A nurse has to take the thumb cuff off a hand exoskeleton for washing, with bare fingers and no tools. This part holds the cuff in place.

The cuff's tang sits in the middle of an aluminium saddle 8 mm wide. It has a round eye of 3 mm. The saddle is threaded M2.5 right across, in line with the eye, so the part enters from one side, passes through the tang and reaches the far cheek. It should not stand out on the far side.

The cuff's edge overhangs the saddle's side by 3.4 mm, a little below the thread, and the strap comes out there. The thumb pulls on the cuff with up to 30 N. Expect daily disinfectant. 100 a year.

Most M2.5 screws need a driver, and the usual knurled ones have a wide head that would crowd the cuff and strap, so I turn a thumb screw from stainless 303, which cuts cleanly and stands up to alcohol wipes. Chlorine bleach can pit it: where that is used daily, the screw must be of 316.

The shank is 8 mm long, exactly the saddle's width, so it threads into both cheeks and ends flush. The tang then hangs on a pin held at both ends: 30 N over two sections of about 3 mm² is 5 MPa. A short neck of 1.9 mm under the shoulder clears the end of the thread, so the shoulder, 3.6 mm across, seats flat on the saddle.

The grip mustn't sit against the saddle, where the cuff and strap crowd the fingers. A plain 3.6 mm stem carries it 4.5 mm out, past the cuff's overhang. The grip is 5.5 mm in diameter and 5.4 mm long, enough for two fingertips, with its outer edge chamfered. A smooth one isn't good enough: with a pinch of 20 N, dry fingers (friction about 0.4) do the screw up with 44 N mm, and it takes some 35 N mm to loosen, but wet ones (about 0.15) give only 16 N mm. So the grip has a straight knurl of 0.5 mm pitch along its whole length, with 90° grooves 0.2 mm deep. Wet skin climbs their flanks only at (1 + 0.15) / (1 - 0.15) = 1.35 times the force that presses it there. If a quarter of the pinch bears on the flanks, wet fingers give 20 x 5.5 x (0.75 x 0.15 + 0.25 x 1.35) = 50 N mm.

The knurl helps dry fingers too, so the screw is done up lightly, just until the shoulder seats: the cuff pulls across it and needs no clamping. A dry pinch of 10 N gives 49 N mm, which takes some 39 N mm to loosen. Done up dry with the full 20 N, it would take some 78 N mm, and wet fingers would have to pinch with 31 N.

The part in FreeCAD (millimetres):

```python
"""Side screw."""

import FreeCAD as App
import Part
from FreeCAD import Vector

SADDLE_T = 8

SIDE_SCREW_D = 2.5
SIDE_SCREW_PROFILE = [(0, -SADDLE_T), (0.9, -SADDLE_T), (SIDE_SCREW_D / 2, 0.35 - SADDLE_T), (SIDE_SCREW_D / 2, -1.2), (0.95, -1.2), (0.95, 0), (1.8, 0), (1.8, 4.5), (2.75, 4.5), (2.75, 9.5), (2.35, 9.9), (0, 9.9)]
profile = SIDE_SCREW_PROFILE

points = [Vector(x, 0, z) for x, z in profile]
outline = Part.makePolygon(points + points[:1])
part = Part.Face(outline).revolve(Vector(0, 0, 0), Vector(0, 0, 1), 360)

# the grip's straight knurl, of 0.5 pitch, for wet fingers
groove = Part.makeBox(0.3, 0.3, 5.4, Vector(-0.15, -0.15, 4.5))
groove.rotate(Vector(0, 0, 0), Vector(0, 0, 1), 45)
groove.translate(Vector(2.75, 0, 0))
grooves = [groove.rotated(Vector(0, 0, 0), Vector(0, 0, 1), i * 360 / 35) for i in range(35)]

result = part.cut(grooves)
Part.show(result)
```
